Design the hand lever that plugs a drive carrier into its server bay and out again. 100,000 a year.

Datum: its 2 mm pivot pin. x towards the bay's slotted wall, z rearwards, mm, lever shut.

- Bay wall at x 7.8, front rim z −2.9. Its slot, 5 high, starts at z −0.6.
- Closing: the last 25° draw the carrier in by at least 3, against 60 N, with at most 20 N from a hand at x −48.
- Opening to 50°: push off the rim with 25 N, and leave the slot clear.
- Housing: cheeks 10.8 apart, radius 3.9 about the pin; recess floor z −3.3, end x −52.2; front limit z −6; height 15.
- The recess floor is open to the rear, 12.5 high at the lens, but for a web at x −34.1 with a notch 2.8 wide, back to z 0.9. The housing's slot for the hook is 4.6 high. Beyond the cheeks the housing is cut back over its full height, from z 0 to z 2 at its end, x 4.8.
- Catch: 4 high, rear face z −2.2, reaching x −50.55 from the far side.
- Lens, 7.8 across, at x −41.3, its front at z −5.3, visible from the front.
- Air openings behind, x −33 to −3, must stay largely free.
- Return spring round the pivot on one side: 4.6 inside, 3 long.

A short hook and a long arm give the force. The hook's flat front face meets the slot's edge 7.8 mm from the pin and draws the carrier in by 3.6 mm. The ratio is at least 5.2:1, and hook and hand share the 60 N, so the hand gives 60 / 6.2 = 10 N before friction. At 50° the hook has swung inside the wall. A square tooth on the heel then pushes on the rim, from 13° on.

Moulded PBT-GF30 carries this easily: the 4 mm hook sees about 16 MPa at its root, even cored from both sides for even walls.

For the air, the front plate narrows to a 5 mm waist, 2.2 mm thick. Alone it would see 10 × 40 / 4 = 100 MPa, which leaves little in hand, so a 2.4 mm wide rib runs behind it, deepest at the hub.

A tongue at the far end reaches 0.95 mm behind the catch. The lens shows through a 9.2 mm window that widens to the front. The knuckle is 4.2 mm across, to pass inside the spring.

CAD program (FreeCAD, mm):

```python
"""Lever, shut, about the middle of its pin: X is the brief's x, Y is its z, and Z runs along the pin.

LEVER_AT (the pin) and RING_X (the lens) are places in the carrier; their difference is the lens's x from the pin.
"""

import math

import FreeCAD as App
import Part
from FreeCAD import Vector

CHEEK_R = 3.9
PIN_BORE = 2.2
KNUCKLE_R = 2.1
KNUCKLE_HALF = 5.25
LEVER_AT = (30.5, 6)
LEVER_FRONT = -5.8
LEVER_BACK = -3.6
LEVER_DRAFT = 0.5
LEVER_TIP = -50.8
HEEL_X = 6.7
LEVER_HALF = 6.9
BAR_HALF = 2.5
BAR_XS = (-35, -31.5, -7.5, -3.7)
HOOK_HALF = 2
HOOK = [(5.2, LEVER_BACK), (6.5, -0.6), (10.4, -0.6), (9, 4.35), (3.5, 2.2)]
HEEL_TOOTH = [(5.5, LEVER_FRONT), (8.1, LEVER_FRONT), (8.1, -4.8), (5.5, -4.3)]  # from 13 degrees its tip pushes square on the rim, 1.2 past the bay wall's face
TONGUE = [(-50.4, LEVER_BACK - 0.6), (-46.4, LEVER_BACK - 0.6), (-46.4, -1.1), (-50.4, -0.4), (-51.5, -1.7), (-51.5, -2.1), (-50.4, -2.1)]
RING_X, RING_D, RING_MOUTH = -10.8, 9.2, 10.5
COLLAR_R, COLLAR_LEAD, COLLAR_TOP, RIB_HALF, RIB_TOP, HUB_TOP = 5.6, 7, -1, 1.2, 0.5, 2.6


def flat(points):
    """A face from a closed run of vectors."""
    return Part.Face(Part.makePolygon(points + points[:1]))


def drafted(points, half, draft=LEVER_DRAFT, rounded=(), radius=0):
    """A prism that narrows both ways from Z = 0. The points run anticlockwise; inner corners open into cones."""
    inset = half * math.tan(math.radians(draft))
    up = Vector(0, 0, half)
    corners = [Vector(x, y, 0) for x, y in points]
    inward = []
    for start, end in zip(corners, corners[1:] + corners[:1]):
        side = (end - start).normalize()
        inward.append(Vector(-side.y, side.x, 0))

    faces, lows, highs, arcs = [], [], [], []
    for i, corner in enumerate(corners):
        before, after = inward[i - 1], inward[i]
        mitre = (before + after) * (1 / (1 + before.dot(after)))
        turn = before.cross(after)
        if turn.z < 0 or points[i] in rounded:
            r = 0 if turn.z < 0 else radius
            centre = corner + mitre * r
            low = [centre - n * r for n in (before, after)]
            high = [centre - n * (r - inset) + up for n in (before, after)]
            middle = centre - (before + after).normalize() * (r - inset) + up
            slope = Part.LineSegment(low[0], high[0]).toShape()
            faces += slope.revolve(centre, turn, math.degrees(before.getAngle(after))).Faces
            arcs.append(Part.Arc(high[0], middle, high[1]).toShape())
        else:
            low = [corner, corner]
            high = [corner + mitre * inset + up] * 2
            arcs.append(None)
        lows.append(low)
        highs.append(high)

    rim = []
    for i in range(len(corners)):
        j = (i + 1) % len(corners)
        faces.append(flat([lows[i][1], lows[j][0], highs[j][0], highs[i][1]]))
        if arcs[i]:
            rim.append(arcs[i])
        rim.append(Part.LineSegment(highs[i][1], highs[j][0]).toShape())
    faces.append(Part.Face(Part.Wire(rim)))
    faces += [face.mirror(Vector(0, 0, 0), Vector(0, 0, 1)) for face in faces]
    return Part.makeSolid(Part.makeShell(faces))


def drafted_round(radius, half, draft=LEVER_DRAFT):
    """A round bar about the pin that narrows both ways from Z = 0."""
    end = Part.makeCone(radius, radius - half * math.tan(math.radians(draft)), half)
    return end.fuse(end.mirror(Vector(0, 0, 0), Vector(0, 0, 1)))


def pin_bore():
    """Through a knuckle, with a lead-in for the pin at each end."""
    half = [(PIN_BORE / 2, KNUCKLE_HALF - 0.3), (PIN_BORE / 2 + 0.3, KNUCKLE_HALF), (0, KNUCKLE_HALF)]
    points = [Vector(x, 0, -z) for x, z in half[::-1]] + [Vector(x, 0, z) for x, z in half]
    return flat(points).revolve(Vector(0, 0, 0), Vector(0, 0, 1), 360)


def lamp_window(reach=1):
    ring, bevel = RING_X - LEVER_AT[0], (RING_MOUTH - RING_D) / 2 - 0.1
    points = [(ring, LEVER_FRONT - reach), (ring + RING_MOUTH / 2, LEVER_FRONT - reach), (ring + RING_MOUTH / 2, LEVER_FRONT),
              (ring + RING_MOUTH / 2 - bevel, LEVER_FRONT + bevel), (ring + RING_D / 2, COLLAR_TOP), (ring, COLLAR_TOP)]
    return flat([Vector(x, y, 0) for x, y in points]).revolve(Vector(ring, 0, 0), Vector(0, 1, 0), 360)


ring = RING_X - LEVER_AT[0]

# the front plate, with a groove near its tip, and the heel
notch_r = CHEEK_R + 0.3
lever = drafted(
    [
        (LEVER_TIP, LEVER_FRONT),
        (LEVER_TIP + 1.9, LEVER_FRONT),
        (LEVER_TIP + 2.3, LEVER_FRONT + 0.4),
        (LEVER_TIP + 2.7, LEVER_FRONT),
        (HEEL_X, LEVER_FRONT),
        (HEEL_X, LEVER_FRONT + 0.3),
        (HOOK[0][0], LEVER_BACK),
        (LEVER_TIP + 0.5, LEVER_BACK),
        (LEVER_TIP, LEVER_BACK - 0.5),
    ],
    LEVER_HALF,
)
lever = lever.cut(drafted_round(notch_r, LEVER_HALF, -LEVER_DRAFT))

# its waist lets the air in
halves = (LEVER_HALF, LEVER_HALF, BAR_HALF, BAR_HALF, LEVER_HALF, LEVER_HALF)
edge = list(zip((LEVER_TIP - 5, *BAR_XS, HEEL_X + 5), halves))
outline = [(x, -half) for x, half in edge] + edge[::-1]
plan = flat([Vector(x, LEVER_BACK, z) for x, z in outline]).extrude(Vector(0, LEVER_FRONT - LEVER_BACK, 0))
plan = plan.makeFillet(2, [e for e in plan.Edges if e.BoundBox.YLength > 1 and LEVER_TIP < e.CenterOfMass.x < HEEL_X])
front = min(plan.Faces, key=lambda face: face.CenterOfMass.y)
plan = plan.makeChamfer(0.6, front.Edges)
lever = lever.common(plan)

# the groove runs round the sides
for way in (-1, 1):
    x, z = LEVER_TIP + 2.3, way * LEVER_HALF
    groove = flat([Vector(x + 0.4, 0, z), Vector(x, 0, z + 0.4), Vector(x - 0.4, 0, z), Vector(x, 0, z - 0.4)])
    lever = lever.cut(groove.extrude(Vector(0, LEVER_FRONT, 0)))

hub_points = [*HOOK, (0, HUB_TOP), (-3, HUB_TOP), (-4.5, LEVER_BACK), (-3, LEVER_BACK - 0.9), (3, LEVER_BACK - 0.9)]
lever = lever.fuse(drafted(hub_points, HOOK_HALF, rounded=HOOK[2:4], radius=0.9))
for points in (TONGUE, HEEL_TOOTH):
    lever = lever.fuse(drafted(points, HOOK_HALF))

# a rib, deepest at the hub
rib = [(ring, LEVER_BACK - 0.3), (-3, LEVER_BACK - 0.3), (-3, HUB_TOP), (-12, HUB_TOP), (-27, RIB_TOP), (ring + COLLAR_R + 0.6, RIB_TOP),
       (ring + COLLAR_R - 0.6, COLLAR_TOP), (ring, COLLAR_TOP)]
lever = lever.fuse(flat([Vector(x, y, -RIB_HALF) for x, y in rib]).extrude(Vector(0, 0, 2 * RIB_HALF)))

for way in (-1, 1):  # the hook is cored from both sides
    core = drafted([(4.5, 0.9), (8.3, 0.9), (8.3, 4.6), (4.5, 3.4)], 0.9, 5)
    lever = lever.cut(core.translated(Vector(0, 0, way * HOOK_HALF)))

lever = lever.fuse(drafted_round(KNUCKLE_R, KNUCKLE_HALF))
lever = lever.cut(pin_bore())

collar_height = COLLAR_TOP - (LEVER_BACK - 0.3)
collar = Part.makeCone(
    COLLAR_R,
    COLLAR_R - collar_height * math.tan(math.radians(COLLAR_LEAD)),
    collar_height,
    Vector(ring, LEVER_BACK - 0.3, 0),
    Vector(0, 1, 0),
)
lever = lever.fuse(collar).cut(lamp_window())

result = lever.removeSplitter()
Part.show(result)
```
